- Joins the end of a gripper's finger to its flat jaw, and keeps the jaw parallel while the finger swings through 35°.
- The finger is a parallelogram of two link pairs. The links of each pair stand 17.6 mm apart, with this part between them.
- Fixed in the links are two 5 mm pins: the outer at (0, 0), the inner at (4, -15). x runs along the jaw towards its tip. The part turns on both.
- Jaw plate: its back lies at y = -23.5, from x 1 to 61, 28 mm wide and 5 thick. M4 screws come through it at x 20 and 38, and reach 5 mm past it.
- Worst grip: 250 N, possibly at the very tip. A lifted load adds 74 N along the pins.
- Sand and rain; no lubrication to rely on.
- 60 a year.

A grip at the tip tries to turn the jaw: 250 N × 61 mm = 15 Nm. The pins are 15.5 mm apart and resist with about 1 kN each. Over a 5 mm pin and the carrier's full width that is 1000 / (5 × 17.2) = 12 MPa, low enough for the pins to turn straight in anodised 7075, without bushes.

So the block is as wide as the links allow: 17.2 mm, with 0.2 mm of play a side. The holes are 5.05 mm, a running fit.

Seen from the side it is a wedge, deep at the pins, where the turning load is greatest, and 7 mm at the front. It ends at x = 46, beyond the second screw, and the jaw plate carries on alone.

The M4 threads are 6.5 mm deep. At the front one about 1.7 mm of metal remains between the drilled hole and the slope. All of it can be milled from one block.

The part in CadQuery (millimetres):

```python
"""Jaw carrier."""

import cadquery as cq

PIVOT = (162, 30)
INNER_PIVOT = (166, 15)
LINK_Z = 8.8
JAW_T = 5
PAD_T = 1.5
JAW_SCREWS = (20, 38)
PITCH = {2: 0.4, 3: 0.5, 4: 0.7, 5: 0.8, 6: 1, 8: 1.25}


def outline(points, half):
    """A polygon; a third number at a corner is its radius."""
    body = cq.Workplane("XY").polyline([p[:2] for p in points]).close().extrude(half, both=True)
    for x, y, r in (p for p in points if len(p) > 2):
        body = body.edges("|Z").edges(cq.selectors.NearestToPointSelector((x, y, 0))).fillet(r)
    return body


def tapped(body, m, centres, mouth, depth):
    """Blind threads, with the core hole three pitches deeper."""
    return (
        body.copyWorkplane(cq.Workplane("XZ", origin=(0, mouth, 0)))
        .pushPoints(centres)
        .hole(m, depth)
        .copyWorkplane(cq.Workplane("XZ", origin=(0, mouth, 0)))
        .pushPoints(centres)
        .hole(m - PITCH[m], depth + 3 * PITCH[m])
    )


KNUCKLE = (INNER_PIVOT[0] - PIVOT[0], INNER_PIVOT[1] - PIVOT[1])
JAW_BACK = PAD_T + JAW_T - PIVOT[1]


def make_jaw_carrier():
    half = LINK_Z - 0.2
    carrier = outline([(-3, JAW_BACK, 2), (46, JAW_BACK), (46, JAW_BACK + 7, 2), (2, 8, 6), (-8, 3, 6)], half)
    carrier = (
        carrier.copyWorkplane(cq.Workplane("XY", origin=(0, 0, half)))
        .pushPoints([(0, 0), KNUCKLE])
        .hole(5.05, 2 * half)
    )
    return tapped(carrier, 4, [(x, 0) for x in JAW_SCREWS], JAW_BACK, 6.5)


result = make_jaw_carrier()
```
